Users slide a seam guide's rod through a cross hole in a presser foot and lock it with their fingers. Design the screw that locks it.

The hole is 3.1 mm across and takes rods from 2.5 to 3 mm. An M3 × 0.5 thread meets it at right angles from behind. From the hole's centre to the face where the thread starts is 5.5 mm, and that face is 4.8 mm across. The screw must grip the thinnest rod against the hole's far wall with at least 0.5 mm of travel left, and hold it against a 20 N push along its length.

Expect 0.2 N·m from finger and thumb, indoors, with frequent handling. We make 60,000 a year. Our tools roll threads well, but can't roll coarse grip teeth.

At 0.2 N·m an M3 screw presses with about 0.2 / (0.2 × 0.003) = 330 N. With a friction of 0.15 the far wall alone then holds the rod against 50 N.

The screw is 5.5 mm long under its knob, so its tip can reach the middle of the hole. A 2.5 mm rod is gripped 0.95 mm before the knob seats. The thread stops 0.5 mm short of the knob, which gives the rolling dies room to run out, and the tip is chamfered to find the hole.

The knob is 8.1 mm across and 1.8 mm thick. Full torque takes about 25 N each from finger and thumb, so it has 25 coarse teeth. These are hobbed, as they can't be rolled here.

The material is C10C steel. The shank is extruded from thicker wire and the knob upset, since the knob is three times the shank's width. Nickel plating protects it from handling.

The model, in FreeCAD:

```python
"""Thumbscrew."""

import math

import FreeCAD as App
import Part
from FreeCAD import Vector

THREAD_D, PITCH, THREAD_L, SCREW_L = 3, 0.5, 5, 5.5  # ISO metric M3; its tip reaches the middle of the guide hole
BLANK_D = THREAD_D - 0.65 * PITCH
KNOB_T, KNOB_EDGE = 1.8, 0.4
TEETH, MODULE, FLANK, TOOTH_GAP = 25, 0.3, 25, 0.9
KNOB_D, TOOTH_DEPTH = (TEETH + 2) * MODULE, 2.25 * MODULE


def screw_profile(threaded):
    """Half section (r, z) of the thumbscrew from its tip, before or after its thread is rolled."""
    major, neck, rim, top = THREAD_D / 2, BLANK_D / 2, KNOB_D / 2, SCREW_L + KNOB_T
    root = rim - TOOTH_DEPTH - 0.05
    thread = [(major, 0.4), (major, THREAD_L), (neck, THREAD_L)] if threaded else [(neck, 0.25)]
    return [(0, 0), (major - 0.4, 0), *thread, (neck, SCREW_L),
            (root, SCREW_L), (rim, SCREW_L + KNOB_EDGE), (rim, top - KNOB_EDGE), (root, top), (0, top)]


origin, axis = Vector(0, 0, 0), Vector(0, 0, 1)

points = [Vector(r, 0, z) for r, z in screw_profile(threaded=True)]
screw = Part.Face(Part.makePolygon(points + points[:1])).revolve(origin, axis, 360)

slope = math.tan(math.radians(FLANK))
gap_root = TOOTH_GAP - 2 * TOOTH_DEPTH * slope
overcut = 0.1  # the gaps run out past the rim
gap_mouth = TOOTH_GAP + 2 * overcut * slope
inner, outer = KNOB_D / 2 - TOOTH_DEPTH, KNOB_D / 2 + overcut
points = [
    Vector(outer, -gap_mouth / 2, SCREW_L),
    Vector(outer, gap_mouth / 2, SCREW_L),
    Vector(inner, gap_root / 2, SCREW_L),
    Vector(inner, -gap_root / 2, SCREW_L),
]
gap = Part.Face(Part.makePolygon(points + points[:1])).extrude(Vector(0, 0, KNOB_T))
gaps = [gap.rotated(origin, axis, i * 360 / TEETH) for i in range(TEETH)]

# Half a tooth pitch of turn centres a tooth on the X axis
result = screw.cut(gaps).rotated(origin, axis, 180 / TEETH)
Part.show(result)
```
